Wanted: the driven pulley for the elbow of a robot arm. Its belt is HTD 5M, 9 mm wide, and comes from a flanged pulley of 24 teeth, 165 mm away. The ratio is 1:1.

It sits on the reducer's input shaft, 14 mm across, with a key 5 mm wide that stands 2 mm proud. From the belt's middle plane, the reducer's face is 9 mm inward, the shaft ends 6 mm outward, and the inside of the cover is 7.8 mm outward. The motor gives 1.27 N m steadily and 3.8 N m for a second, in both directions, at up to 4,740 rpm. The belt is slipped on from the cover's side. The space is closed and dry. 800 a year.

A 1:1 ratio fixes 24 teeth, so the pulley is 37.1 mm over its tips. It is turned from 6061 bar and toothed, and it adds little inertia at 4,740 rpm.

The rim is 11 mm wide, 1 mm more than the belt at each side. That leaves 3.5 mm to the reducer and 2.3 mm to the cover. It has no flanges: the motor's pulley already guides the belt, and a plain rim lets it slip on from outside.

The key carries the torque. At 3.8 N m it takes 3.8 / 0.007 = 540 N, or about 25 MPa over 2 × 11 mm. Above the keyway 7 mm of metal is left below the teeth.

An M4 set screw opposite the key stops the pulley from creeping along the shaft. It enters at the bottom of a tooth groove and lies below the surface, so the belt passes over it.

The model, in FreeCAD:

```python
"""J3 pulley, for the elbow. z = 0 is the belt's middle plane, and +z points inward, to the reducer; the bore's lead-in is on that side."""

import math
import FreeCAD as App
import Part
from FreeCAD import Vector

LEAD_IN = 0.5
SHAFT_D = 14
BELT_PITCH, TEETH, BELT_WIDTH = 5, 24, 9
HTD = (0.57, 2.16)  # pitch line above the tips, groove depth
HTD_GROOVE = (1.63, 0.48, 6)  # root radius, tip radius, and flare of the flanks
KEY_PLAY = 0.03
KEY = (5, 2)  # width, and height above the shaft
SET_SCREW_D = 4


def polar(r, angle):
    return Vector(r * math.cos(math.radians(angle)), r * math.sin(math.radians(angle)), 0)


def arc(a, b, c):
    return Part.Arc(a, b, c).toShape()


def line(a, b):
    return Part.LineSegment(a, b).toShape()


def groove_flank(r):
    """Half an HTD groove that opens toward +x: start, middle and end of the tip's arc, then start and middle of the root's."""
    root, tip, flare = HTD_GROOVE
    along, across = polar(1, flare), polar(1, flare + 90)
    root_centre = Vector(r - HTD[1] + root, 0, 0)
    foot = root_centre + across * (root + tip)
    tip_centre = foot + along * (math.sqrt((r - tip) ** 2 - foot.dot(across) ** 2) - foot.dot(along))
    outward = Vector(tip_centre).normalize()
    return [
        tip_centre + outward * tip,
        tip_centre + (outward - across).normalize() * tip,
        tip_centre - across * tip,
        root_centre + across * root,
        root_centre - Vector(root, 0, 0),
    ]


def toothed_rim(r, width):
    left, step = groove_flank(r), 360 / TEETH
    right = [Vector(p.x, -p.y, 0) for p in left]
    following = App.Rotation(Vector(0, 0, 1), step).multVec(right[0])
    pitch = [
        arc(right[0], right[1], right[2]),
        line(right[2], right[3]),
        arc(right[3], right[4], left[3]),
        line(left[3], left[2]),
        arc(left[2], left[1], left[0]),
        arc(left[0], polar(r, step / 2), following),
    ]
    edges = [edge.rotated(Vector(0, 0, 0), Vector(0, 0, 1), 180 + k * step)
             for k in range(TEETH) for edge in pitch]
    rim = Part.Face(Part.Wire(edges)).extrude(Vector(0, 0, width))
    return rim.translated(Vector(0, 0, -width / 2))


def keyed_bore(shaft_d, radius, end=25):
    """A bore with its keyway toward +x, and a set screw's thread opposite."""
    key_width, key_height = KEY
    bore = Part.makeCylinder(shaft_d / 2, 2 * end, Vector(0, 0, -end))
    keyway = Part.makeBox(1 + key_height + 5 * KEY_PLAY, key_width + KEY_PLAY, 2 * end,
                          Vector(shaft_d / 2 - 1, -(key_width + KEY_PLAY) / 2, -end))
    set_screw = Part.makeCylinder(SET_SCREW_D / 2, radius - shaft_d / 2 + 1,
                                  Vector(-radius, 0, 0), Vector(1, 0, 0))
    return [bore, keyway, set_screw]


tip_radius = TEETH * BELT_PITCH / (2 * math.pi) - HTD[0]
pulley_width = BELT_WIDTH + 2

pulley = toothed_rim(tip_radius, pulley_width)
for tool in keyed_bore(SHAFT_D, tip_radius):
    pulley = pulley.cut(tool)

# The lead-in's cone runs on past both of its ends
lead_in = Part.makeCone(SHAFT_D / 2 - LEAD_IN, SHAFT_D / 2 + 2 * LEAD_IN, 3 * LEAD_IN,
                        Vector(0, 0, pulley_width / 2 - 2 * LEAD_IN))
pulley = pulley.cut(lead_in)

result = pulley
Part.show(result)
```
